- In a chain hoist, slack links can stay in the pockets of the load sheave and jam. This piece lifts them out.
- Origin: the sheave's axis and the chain's centre plane.
- Sheave: 70 mm across. Its central groove is 10 mm wide at the bottom, 17.1 mm from the axis, with 4 mm corner radii, and widens outward.
- Two side plates: inner faces at ±22 mm, outer faces at ±28 mm. Each has a slot 6.4 × 6.4 mm centred 39 mm below the axis.
- The piece must stay inside the plates' outer faces.
- Normal load is the weight of slack chain, up to 90 N. A stuck link rubs and knocks against the piece.
- The sheave turns slowly both ways; the chain is oiled.
- 8,000 a year.

Everything needed lies in one plane, so the piece is a flat blank of 6 mm C45, hardened to about 40 HRC against rubbing links.

A bar 55 mm long and 6 mm deep spans the plates. Its ends sit in the slots with 0.4 mm of play and stop 0.5 mm inside the outer faces. Shoulders 1.5 mm deep, 0.25 mm from each plate, keep it central without any fastener: once the plates are closed, it cannot leave.

A tongue 9 mm wide rises 18 mm from the bar into the groove. It ends 18 mm from the axis, 0.9 mm clear of the groove's bottom, so a link meets the tongue before it can be carried round. Corner radii of 3 mm at the tip follow the groove's own corners, and the same radius at the root avoids a sharp notch. The top of the bar passes 1 mm below the sheave's rim.

CAD program (OpenSCAD, mm):

```openscad
// Stripper. Origin: the middle of the bar's top edge, 36 mm below the sheave's axis, on one flat face.
// x runs along the sheave's axis, y up toward it, z through the thickness.
// STRIPPER_TIP and STRIPPER_TOP are heights from the sheave's axis.

$fn = 96;

END_PLAY = 0.5;
PLATE_IN = 22;
PLATE_T = 6;
PLATE_OUT = PLATE_IN + PLATE_T;
STRIPPER_TIP = -18;
STRIPPER_TOP = -36;
STRIPPER_BAR = 6;
STRIPPER_TONGUE = 9;
SHOULDER = 1.5;
FILLET = 3;

module bar() {
    width = 2 * (PLATE_OUT - END_PLAY);
    translate([-width / 2, -STRIPPER_BAR])
        square([width, STRIPPER_BAR]);
}

// rounded at the tip, its root runs down into the bar
module tongue() {
    offset(r = FILLET) offset(delta = -FILLET)
        translate([-STRIPPER_TONGUE / 2, -STRIPPER_BAR])
            square([STRIPPER_TONGUE, STRIPPER_TIP - STRIPPER_TOP + STRIPPER_BAR]);
}

module shoulders() {
    pitch = 2 * PLATE_IN - END_PLAY - STRIPPER_TONGUE;
    for (side = [-1, 1])
        translate([side * pitch / 2 - STRIPPER_TONGUE / 2, -STRIPPER_BAR - SHOULDER])
            square([STRIPPER_TONGUE, STRIPPER_BAR]);
}

module blank() {
    // fillets where the tongue meets the bar
    offset(r = -FILLET) offset(delta = FILLET) {
        bar();
        tongue();
    }
    shoulders();
}

linear_extrude(height = PLATE_T)
    blank();
```
